This pedestal stands on the roof of a satellite display and lifts two antenna feed towers above it.

- Datum: centre of the pedestal's footprint on the roof; x across, y rearward.
- Roof: 1.9 mm sheet with holes at x ±112, y ±55. Tapping screws, 2.9 × 9.5 mm, come up from below.
- Towers: feet 58 × 76 mm, 65 mm above the roof, centred at x ±62, y −15. The right one is turned 15° counter-clockwise seen from above, the left one 15° clockwise. Each is held by two 2.9 mm tapping screws from below, 9 mm either side of its centre along its own x.
- Each tower weighs under 0.5 kg.
- Its back lies against an upright sheet at y 79. The body's front edge is at y −84; a mast stands at x −143 and a sensor at x 200.
- Indoors, painted, in plain view. Four yearly.

Two light towers need a box with an exact top, not a strong one. I print it in PA12 powder: 236 × 158 × 65 mm with 2.5 mm walls.

The underside is open. The towers' screws are driven from below, so a driver has to reach the roof of the box from inside. The powder leaves the same way. For each tower I put two 3.4 mm holes through the top, on a line turned 15° to match its foot.

Toward the roof sheet, a 2.5 mm wall is too thin for a tapping screw. Four posts of 9 × 8 mm therefore stand at the roof's hole positions, merged with the end walls. Each has a 2.3 mm pilot, 9 mm deep; the screw enters it by 7.6 mm after passing the sheet.

The footprint stops at the upright sheet behind and leaves 5 mm to the body's front edge. A 1 mm chamfer softens the top edges.

CAD program (OpenSCAD, mm):

```openscad
// Feed deck.

$fn = 96;
eps = 0.01;

CLEAR_3 = 3.4;  // ISO 273 medium
PILOT_D = 2.3;  // for 2.9 tapping screws in PA12
PILOT_DEEP = 9;
SHELL = 2.5;  // wall of printed pieces
FEED_DECK = [236, 158, 65];
FEED_DECK_SCREWS = [for (sx = [-1, 1], sy = [-1, 1]) [sx * (FEED_DECK[0] / 2 - 6), sy * 55]];
TOWER_X = 62;  // on the feed deck
TOWER_Y = -15;
TOWER_YAW = 15;
SCREW_PAIR = 9;  // half the distance between a fitting's two screws

// A box centred in x and y, standing on z = 0.
module box_up(width, depth, height) {
    translate([-width / 2, -depth / 2, 0])
        cube([width, depth, height]);
}

module pair() {
    for (x = [-SCREW_PAIR, SCREW_PAIR])
        translate([x, 0, 0])
            children();
}

// On the feed deck.
module tower_place(s) {
    translate([s * TOWER_X, TOWER_Y, FEED_DECK[2]])
        rotate([0, 0, s * TOWER_YAW])
            children();
}

module pilots(points) {
    for (p = points)
        translate([p[0], p[1], -eps])
            cylinder(d = PILOT_D, h = PILOT_DEEP + eps);
}

module make_feed_deck() {
    width = FEED_DECK[0];
    depth = FEED_DECK[1];
    height = FEED_DECK[2];
    edge = 1;  // chamfer around the top

    difference() {
        union() {
            difference() {
                hull() {
                    box_up(width, depth, height - edge);
                    box_up(width - 2 * edge, depth - 2 * edge, height);
                }
                translate([0, 0, -eps])
                    box_up(width - 2 * SHELL, depth - 2 * SHELL, height - SHELL + eps);
            }
            for (p = FEED_DECK_SCREWS)
                translate([p[0], p[1], 0])
                    box_up(9, 8, height - 2);
        }
        pilots(FEED_DECK_SCREWS);
        for (s = [-1, 1])
            tower_place(s)
                pair()
                    translate([0, 0, -SHELL - eps])
                        cylinder(d = CLEAR_3, h = SHELL + 2 * eps);
    }
}

make_feed_deck();
```
